In a flat servo motor the coils of each stator lie between an iron yoke and the tooth shoes, and a sheet on each side must insulate them; with four sheets a motor that makes 2,400 a year. All sizes are from the shaft's axis: the yoke runs from radius 36 to 86 and the shoes from 39 to 82, and twelve teeth at 30° pitch pass through the sheet, each a rounded triangle with corner centres at (0, 45) and (±8.3, 75.9) and 4.5 mm corners. A ring of 33 mm radius has to pass through the middle, the housing leaves room out to radius 90, and the axial space is 0.2 mm at the yoke and 0.3 mm at the shoes. The winding reaches about 117 °C on a 320 V supply and is impregnated with resin.

One ring with twelve windows does the work of twelve loose pieces and cannot slip out of a slot. It is cut from 0.2 mm polyester (PET) sheet of an insulation class F grade, which suits 117 °C, fills the space at the yoke and leaves 0.1 mm free at the shoes.

The ring runs from radius 34 to 88, so it stands 2 mm past the yoke at both edges and keeps the copper from reaching round to the iron. The inner edge still clears the passing ring by 1 mm.

Each window follows its tooth with 0.2 mm of play. The strips between windows are 13.9 mm wide, enough to handle the sheet without tearing it. The same outline serves at yoke and shoes, so one steel-rule die cuts all four sheets.

CAD program (CadQuery, mm):

```python
"""Slot liner. Class F polyester insulation (DMD): one sheet lies on the yokes, and one under the shoes."""

import math
import cadquery as cq

TOOTH_ANGLES = range(0, 360, 30)
SLOT_ANGLE = TOOTH_ANGLES.step / 2
TOOTH_NOSE_R, TOOTH_SIDE, TOOTH_ROUND = 45, 32, 4.5
LINER_IN_R, LINER_OUT_R, LINER_T = 34, 88, 0.2
FORMER_PLAY = 0.2


def spot(radius, angle):
    """A place on a circle; the angle counts from the top."""
    return (-radius * math.sin(math.radians(angle)), radius * math.cos(math.radians(angle)))


def tooth_corners():
    """Centres of the tooth's three round corners; its flanks run along the slots."""
    x, y = spot(TOOTH_SIDE, -SLOT_ANGLE)
    return [(0, TOOTH_NOSE_R), (x, TOOTH_NOSE_R + y), (-x, TOOTH_NOSE_R + y)]


def tooth_face(radius):
    return cq.Workplane("XY").polyline(tooth_corners()).close().offset2D(radius)


window = tooth_face(TOOTH_ROUND + FORMER_PLAY).extrude(LINER_T)
liner = cq.Workplane("XY").circle(LINER_OUT_R).circle(LINER_IN_R).extrude(LINER_T)
for angle in TOOTH_ANGLES:
    liner = liner.cut(window.rotate((0, 0, 0), (0, 0, 1), angle))

result = liner
```
